The core of a servo motor's rotor is built from these sheets to a length of 160 mm. It carries the magnets and should add as little inertia as the field allows.

Measured from the axis:
- Shaft: 45 mm across. The core must pass 150 N m to it without slip.
- Eight magnets round the circle, each 38 mm wide with a flat underside at 53.5 mm. They are bonded down and must not creep sideways.
- Nothing may stand above 58.5 mm, where a band runs over the magnets.
- The field in the gap, at 60 mm radius, peaks near 0.9 T. It stands still relative to the core.
- Four equal lengths of core are each turned a little against the next.
- 3,000 rpm; cores for 6,000 motors a year.

Because the field doesn't alternate in the core, thin electrical steel would bring little. I use 2 mm DC01, 80 sheets a core, from a progressive die. Twenty sheets make each of the four lengths.

Eight flats 38.2 mm wide seat the magnets. Between them the rim rises to 58 mm, which leaves shoulders about 1.3 mm high that stop a magnet from sliding. The bore is 44.94 mm, a 0.06 mm press on the shaft.

Eight windows between radii 29 and 47 mm take about 4.4 kg out of the core and 0.0068 kg m² off its inertia. The 5 mm spokes stand between the poles, where most flux passes round. Over a pole's middle the rim is only 6.5 mm thick, but little flux runs round there. Toward the window's ends it grows to nearly 10 mm, so the steel stays below about 1.4 T.

The part in CadQuery (millimetres):

```python
"""Rotor lamination."""

import math
import cadquery as cq

POLES = 8
ROTOR_SHEET = 2  # mild steel sheet in place of thin electrical steel, since the rotor's flux is steady
ROTOR_R = 58
MAGNET_SEAT = 53.5
MAGNET_W = 38
WINDOW_RADII, SPOKE, WINDOW_R = (29, 47), 5, 3
CORE_FIT = 0.06
CORE_SEAT_D = 45


def turned(point, angle):
    c, s = math.cos(math.radians(angle)), math.sin(math.radians(angle))
    return (point[0] * c - point[1] * s, point[0] * s + point[1] * c)


def rotor_window():
    """One of the windows that lighten the core; the spokes stand between the poles."""
    inner, outer = WINDOW_RADII
    inner_angle, outer_angle = (180 / POLES - math.degrees(math.asin(SPOKE / 2 / r)) for r in WINDOW_RADII)
    return (
        cq.Workplane("XY")
        .moveTo(*turned((inner, 0), -inner_angle))
        .lineTo(*turned((outer, 0), -outer_angle))
        .threePointArc((outer, 0), turned((outer, 0), outer_angle))
        .lineTo(*turned((inner, 0), inner_angle))
        .threePointArc((inner, 0), turned((inner, 0), -inner_angle))
        .close()
        .extrude(ROTOR_SHEET)
        .edges("|Z")
        .fillet(WINDOW_R)
    )


def rotor_outline():
    outline = cq.Workplane("XY").circle(ROTOR_R).extrude(ROTOR_SHEET)
    seat = (
        cq.Workplane("XY")
        .center((MAGNET_SEAT + ROTOR_R + 1) / 2, 0)
        .rect(ROTOR_R + 1 - MAGNET_SEAT, MAGNET_W + 0.2)
        .extrude(ROTOR_SHEET)
    )
    for i in range(POLES):
        outline = outline.cut(seat.rotate((0, 0, 0), (0, 0, 1), i * 360 / POLES))
    return outline


part = rotor_outline().cut(cq.Workplane("XY").circle((CORE_SEAT_D - CORE_FIT) / 2).extrude(ROTOR_SHEET))
window = rotor_window()
for i in range(POLES):
    part = part.cut(window.rotate((0, 0, 0), (0, 0, 1), i * 360 / POLES))

result = part
```
